Four of these locate a motor in a machine's holder and pass its torque, 3.3 N m at peak, on a 35.5 mm circle. Heights are from the face of the aluminium plate that each one screws into. The plate has an M4 thread 6.5 mm long, open below to a recess that another part fills to within 0.5 mm. The holder begins at 6.5 mm: its bore is 5.1 mm wide up to 21.5 mm, then 4.5 mm up to 32.5 mm. A tube of 13 mm radius rises from the plate at the circle's centre. Pins get knocked when the motor is put in, and are exposed to water. The shop makes 2,400 a year.

Shared evenly, the torque puts 46 N on each pin. Play may leave one pin with all of it: 186 N. At the far end of the 5 mm shank, 15 mm beyond its foot, that bends the shank to 227 MPa. Hardened 420 stainless carries this, resists knocks and doesn't rust as plain steel would.

The pin is turned from 5/16 in hexagon bar, so the 6 mm high foot is its own spanner grip. Its corners pass the tube by 0.17 mm. The foot also spreads the bending over the plate: with 186 N at 21 mm it needs 3,320 N of clamping to stay seated out to its corners, or 470 MPa in the 3 mm neck, which the hardened steel carries. At 984 N it would already tip over the edge of a flat.

The neck, 1.3 mm long, lets the thread run out so that the foot seats flat. The stud is 6 mm long and stops short of the recess.

Above 21 mm the pin steps to 3.5 mm, has a 4.2 mm bead, and ends in a 2.5 mm tip at 31.5 mm that finds the bore first.

The model, in CadQuery:

```python
"""Guide pin."""

import math
import cadquery as cq

LEAD_IN = 0.5
EDGE = 0.3
PIN_AF = 7.938
PIN_FOOT = 6
PIN_STEPS = [(5, 21), (3.5, 25.5), (4.2, 27), (2.5, 31.5)]  # diameter, and the height that it reaches
PIN_THREAD, PIN_STUD, PIN_NECK_D, PIN_NECK_L = 4, 6, 3, 1.3

PIN_CORNERS = PIN_AF / math.cos(math.radians(30))

(body_d, body), (rod_d, rod), (bead_d, bead), (tip_d, tip) = PIN_STEPS

# hexagon, with its upper corners turned off
turned = (
    cq.Workplane("XZ")
    .polyline([
        (0, 0),
        (PIN_CORNERS / 2 + 0.1, 0),
        (PIN_CORNERS / 2 + 0.1, PIN_FOOT - 0.4),
        (PIN_AF / 2, PIN_FOOT),
        (0, PIN_FOOT),
    ])
    .close()
    .revolve(360, (0, 0, 0), (0, 1, 0))
)
pin = cq.Workplane("XY").polygon(6, PIN_CORNERS).extrude(PIN_FOOT).intersect(turned)

# The guide pin from its hexagon up to its tip
pin = (
    pin.faces(">Z").workplane().circle(body_d / 2).extrude(body - PIN_FOOT)
    .faces(">Z").edges().chamfer(EDGE)
    .faces(">Z").workplane().circle(rod_d / 2).extrude(rod - body)
    .faces(">Z").workplane().circle(bead_d / 2).extrude(bead - rod)
    .faces(">Z").workplane().circle(tip_d / 2).extrude(tip - bead)
    .faces(">Z").edges().chamfer(EDGE)
)

# neck and threaded stud
pin = (
    pin.faces("<Z").workplane().circle(PIN_NECK_D / 2).extrude(PIN_NECK_L)
    .faces("<Z").workplane().circle(PIN_THREAD / 2).extrude(PIN_STUD - PIN_NECK_L)
    .faces("<Z").edges().chamfer(LEAD_IN)
)

result = pin
```
